Cooling water for the engine's charge air goes from a belt-driven pump to the aftercooler, along the engine's left side. We need the pipe between them. The datum is the centre of the pump socket's floor.

- **Pump:** the socket opens level towards the alternator. It is 22 deep.
- **Aftercooler:** its socket faces the pump's way, also level. Its floor is 515 mm along, 200 lower and 7 nearer the engine. It is 25 deep.
- **Both sockets** have a bore of 50.5 and a rubber seal at the mouth, made for a smooth round end of 50.
- **Governor:** it stands beside the pump's end of the run. Its nearest face is 43 mm from the pump socket's axis, on the engine's side.

The pump is fitted last, and slides onto the pipe. It moves 150 litres a minute of water and glycol at about 1 bar. The engine shakes, and rain gets everywhere. One a set, 150 a year.

Both sockets point along the engine but lie 200 mm apart in height, so the pipe is an S: a level end, a slope of about 46°, and a level end. One S235 tube with two bends does this without a weld that could leak.

The tube is 50 outside, for the seals, and 2.5 thick. Its bore of 45 passes 0.0025 / 0.00159 = 1.6 m/s. Paint on the outside keeps the rain from rusting it.

The bends have a radius of 100, twice the diameter, and are made over a mandrel so that they stay round. The wall on their outside stretches by a quarter, which leaves 2.0 mm.

The first bend begins 77 mm from the pump socket's floor and the second ends 162 mm from the other. So only straight, round tube lies in the sockets and under the seals. Each end stops 1.5 mm short of its socket's floor, so the pipe spans 515 - 3 = 512 mm. If it filled all 515 mm it would have no play, and a pipe that came out slightly long would hold the pump off its seat. It can shift by 3 mm at most, and at least 22 - 3 = 19 mm stays in each socket: it can't creep out of either, and needs no flange or clip. It passes the governor with 43 - 25 = 18 mm to spare.

The model, in OpenSCAD:

```openscad
// Aftercooler feed pipe.
// The origin is on the engine's crank axis, at the middle of the block; x runs
// towards the alternator and z up. The centre of the pump socket's floor, the
// brief's datum, is at [-605, -425, 512].

$fn = 96;

COOLER_Y = [-490, -346];
COOLER_MID = (COOLER_Y[0] + COOLER_Y[1]) / 2;
COOLER_WATER_Z = 312;
AUX_PORT = [-425, 512];
FEED_D = 50;
FEED_X = [-605, -90];
COOLER_WATER = [COOLER_MID, COOLER_WATER_Z];

wall = 2.5;
end_gap = 1.5;           // from each end to its socket's floor, at FEED_X
bend = 100;
bend_x = [-485, -295];   // corners of the route
bend_steps = 24;
eps = 0.01;

// Both end legs run along x, so the whole route lies in one tilted plane.
offset_yz = COOLER_WATER - AUX_PORT;
rise = norm(offset_yz);
tilt = atan2(offset_yz[1], offset_yz[0]);
turn = atan2(rise, bend_x[1] - bend_x[0]);
tangent = bend * tan(turn / 2);

// Stations along the route: [x, y, heading] in the tilted plane.
function route(over) = concat(
    [[FEED_X[0] + end_gap - over, 0, 0]],
    [for (i = [0:bend_steps])
        let (a = turn * i / bend_steps)
        [bend_x[0] - tangent + bend * sin(a), bend * (1 - cos(a)), a]],
    [for (i = [bend_steps:-1:0])
        let (a = turn * i / bend_steps)
        [bend_x[1] + tangent - bend * sin(a), rise - bend * (1 - cos(a)), a]],
    [[FEED_X[1] - end_gap + over, rise, 0]]
);

// Solid round bar along the route, lengthened by over at each end.
module bar(d, over = 0) {
    stations = route(over);
    n = $fn;
    last = len(stations) - 1;
    points = [
        for (s = stations, i = [0:n - 1])
            let (v = 360 * i / n, u = d / 2 * cos(v))
            [s[0] - u * sin(s[2]), s[1] + u * cos(s[2]), d / 2 * sin(v)]
    ];
    sides = [
        for (k = [0:last - 1], i = [0:n - 1])
            let (j = (i + 1) % n)
            [k * n + j, k * n + i, (k + 1) * n + i, (k + 1) * n + j]
    ];
    ends = [
        [for (i = [0:n - 1]) i],
        [for (i = [n - 1:-1:0]) last * n + i]
    ];
    polyhedron(points = points, faces = concat(sides, ends), convexity = 6);
}

translate([0, AUX_PORT[0], AUX_PORT[1]])
    rotate([tilt, 0, 0])
        difference() {
            bar(FEED_D);
            bar(FEED_D - 2 * wall, eps);
        }
```
